To sweep dirt out of corners, a robot vacuum cleaner turns a brush at each front side, at 150 rpm and up to 0.1 N m. Design the hub that holds the bristles: nylon bundles 2.2 mm thick and 62 mm long, which should sweep a radius of 66 mm with their tips pressed on the floor. Heights are from the floor. The drive shaft is upright, 5 mm square from 9 to 16 mm, and tapped M2.5 from below; above that it is 7.2 mm round. The hub turns in a well 29 mm across, open at 10 mm and closed at 18.5 mm. On the side away from the robot's centre the belly slopes up, and the well's edge climbs with it to 13.5 mm. It must ride over rug edges of 8 mm. For packing, the parked brush has to fit within 150 mm of the robot's centre, which lies 122 mm from the shaft. We need 100,000 hubs a year.

The parking rule fixes the number of arms. Two opposite arms can lie across the radius, with tips at √(122² + 66²) = 139 mm. With three, one always reaches at least 165 mm. Each arm therefore has two bundles side by side, toed in by 1.4° so that they nearly meet at the tips.

The holes start 10 mm above the floor and slope down by 12°. A straight bundle would end about 4 mm below the floor, and that bend presses the tips down.

The underside is a cone from 4.5 to 10 mm high, which climbs a rug edge. Its rim, 27.6 mm across, goes 5.5 mm up into the well with a 0.7 mm gap, so little hair gets in where the well's edge is at 10 mm. The outer side sets this height, since the edge climbs to 13.5 mm there. A rim that ended at 12.6 mm would stay 0.9 mm below it, and hair could get in and wind round the shaft. At 15.5 mm the rim is 2 mm into the well even there, and 3 mm are left under the well's roof.

A 5.2 mm square socket takes the torque, and one sunk screw holds the hub. Nylon is tough and takes the bundles' adhesive. Four raked holes would need slides in the mould, so they are drilled afterwards, into two solid bars left across the hollow hub.

The part in CadQuery (millimetres):

```python
"""Brush hub."""

import math
import cadquery as cq

DRAFT = 0.6
BRUSH_SQUARE = 5
BRUSH_FOOT_R, BRUSH_HUB_Z, BRUSH_HUB_R, BRUSH_RIM_Z = 7.5, 4.5, 13.8, 10  # the cone under the hub
TUFT_D, TUFT_Y, TUFT_ROOT, TUFT_Z, TUFT_RAKE, TUFT_TOE = 2.2, 2.7, 5, 10, 12, 1.4  # raked so that the floor bends the tips up by 4
TUFT_PLANE = cq.Plane((0, 0, TUFT_Z), (0, 1, 0), (math.cos(math.radians(TUFT_RAKE)), 0, -math.sin(math.radians(TUFT_RAKE))))


def level(z):
    return cq.Workplane("XY", origin=(0, 0, z))


def turn(*points):
    """Revolves an outline of (r, z) about z."""
    return cq.Workplane("XZ").polyline(points).close().revolve(360, (0, 0, 0), (0, 1, 0))


# Two pairs of tufts, so that the brush can stand wholly under the body
socket, top = BRUSH_SQUARE + 0.2, BRUSH_RIM_Z + 5.5  # 2 into the well even where its edge is highest
hub = turn((0, BRUSH_HUB_Z), (BRUSH_FOOT_R, BRUSH_HUB_Z), (BRUSH_HUB_R, BRUSH_RIM_Z), (BRUSH_HUB_R - 0.1, top), (0, top))
well = turn((0, top), (BRUSH_HUB_R - 1.6, top), (BRUSH_HUB_R - 1.7, BRUSH_RIM_Z + 0.8), (BRUSH_FOOT_R - 0.6, BRUSH_HUB_Z + 1.8), (0, BRUSH_HUB_Z + 1.8))
bars = (
    level(BRUSH_HUB_Z)
    .pushPoints([(0, TUFT_Y), (0, -TUFT_Y)])
    .rect(2 * BRUSH_HUB_R + 2, TUFT_D + 1.7)
    .extrude(BRUSH_RIM_Z + 2.6 - BRUSH_HUB_Z, taper=DRAFT)
)  # the tufts' bars end below the rim's top

hub = (
    hub.cut(well.cut(bars))
    .union(level(BRUSH_HUB_Z + 1).circle(10.4 / 2).extrude(16 - BRUSH_HUB_Z - 1, taper=DRAFT))
    .cut(level(16).rect(socket, socket).extrude(9 - 16, taper=DRAFT))
    .cut(level(16).rect(socket + 2 * 0.5, socket + 2 * 0.5).extrude(-0.6, taper=45))  # the socket's lead-in
    .cut(level(BRUSH_HUB_Z).circle(6 / 2).extrude(7 - BRUSH_HUB_Z))
    .cut(level(BRUSH_HUB_Z).circle(2.8 / 2).extrude(10 - BRUSH_HUB_Z))
)

tuft = cq.Workplane(TUFT_PLANE).circle((TUFT_D + 0.1) / 2).extrude(BRUSH_HUB_R)
for arm in (0, 180):
    for s in (1, -1):
        hub = hub.cut(
            tuft.rotate((0, 0, 0), (0, 0, 1), -s * TUFT_TOE)
            .translate((TUFT_ROOT, s * TUFT_Y, 0))
            .rotate((0, 0, 0), (0, 0, 1), arm)
        )

result = hub
```
